Users fill a water tank from below, with the machine on its back, and then hang the machine on a window. Design the stopper. It must seal at every angle, come out with wet fingers and never get lost.

Origin on the filler's axis at the machine's underside, z into the machine, mm. The filler is a plain bore, 6.4 across and 3.5 long, that opens into the tank. A 3.2 hole for a tether goes through the 1.8 thick floor at (−14.5, 10.6). The glass lies at z = −18.5. Two wet pads up to 143 across turn below the floor, about (59.5, 48.6) and (−88.5, 48.6), so anything that hangs down must stay clear of them. It is opened at every refill, in clean water with perhaps a little detergent. 50,000 a year.

The stopper must give, seal and spring back at each refill, which is a job for moulded silicone. It is 6.9 mm across in a 6.4 mm bore, and hollow with a wall of 1.6 mm, so that it squeezes in easily. A bead 7.3 mm across snaps out behind the bore's inner end and keeps it from working loose.

A strap 5 mm wide and 1.5 mm thick runs to the tether hole. There a cone 4.2 mm across is pushed through the 3.2 mm hole from below, with a blunt pin behind it, and stays, so stopper and tether are one piece.

For wet fingers there is an upright tab, 10 mm wide and 8 mm high. With the strap it hangs 9.5 mm down, which leaves 9 mm to the glass. It is set 4 mm toward −x, away from the nearer pad, whose edge it clears by about 5 mm.

The model, in CadQuery:

```python
"""Fill plug. A hollow stopper with a bead, on a strap that is buttoned into the base. The base's underside lies at z = 0. The strap is drawn along +x; turned by STRAP_TURN about z, it meets the tether hole."""

import math
import cadquery as cq

FOOT = 18.5
WALL = 1.8
DRAFT = 1
TANK_Z = 20.5
TANK_WALL = 1.5
FILLER, FILLER_D, TETHER = (14.5, -48.6), 6.4, (0, -38)

TANK_SEAM = TANK_Z + TANK_WALL
STRAP_T = 1.5
PULL_W, PULL_T, PULL_H, PULL_OUT = 10, 2.2, 8, 4  # the plug is pulled by a tab on its head, which reaches toward the middle, between the pads
STRAP_TURN = math.degrees(math.atan2(TETHER[1] - FILLER[1], TETHER[0] - FILLER[0]))


def tab(grow, z0, height, angle=0):
    """The tab's outline, grown all round, at z0 and drawn down by height, narrowing on the way."""
    outline = cq.Sketch().rect(PULL_W + 2 * grow, PULL_T + 2 * grow).vertices().fillet(1 + grow)
    return (
        cq.Workplane("XY", origin=(PULL_OUT, 0, z0))
        .placeSketch(outline)
        .extrude(-height, taper=angle)
        .rotate((0, 0, 0), (0, 0, 1), 180 - STRAP_TURN)
    )


far = math.dist(FILLER, TETHER)
r, neck = FILLER_D / 2 + 0.25, TANK_SEAM - FOOT

strap = cq.Workplane("XY").center(far / 2, 0).slot2D(far + 5, 5).extrude(-STRAP_T)
stopper = (
    cq.Workplane("XZ")
    .polyline([(0, 0), (r, 0), (r, neck + 0.1), (r + 0.2, neck + 0.4), (r - 0.6, neck + 1.8), (r - 1.5, neck + 1.8), (r - 1.6, 0.2), (0, 0.2)])
    .close()
    .revolve(360, (0, 0), (0, 1))
)
button = (
    cq.Workplane("XY", origin=(far, 0, 0)).circle(1.5).extrude(WALL)
    .union(cq.Workplane("XY", origin=(far, 0, WALL)).circle(4.2 / 2).extrude(2.4, taper=22))
)

plug = (
    cq.Workplane("XY")
    .circle(FILLER_D / 2 + 2.6)
    .extrude(-STRAP_T)
    .union(strap)
    .union(tab(1.6, 0, STRAP_T))
    .union(tab(0, -STRAP_T, PULL_H, DRAFT))
    .union(stopper)
    .union(button)
)

result = plug
```
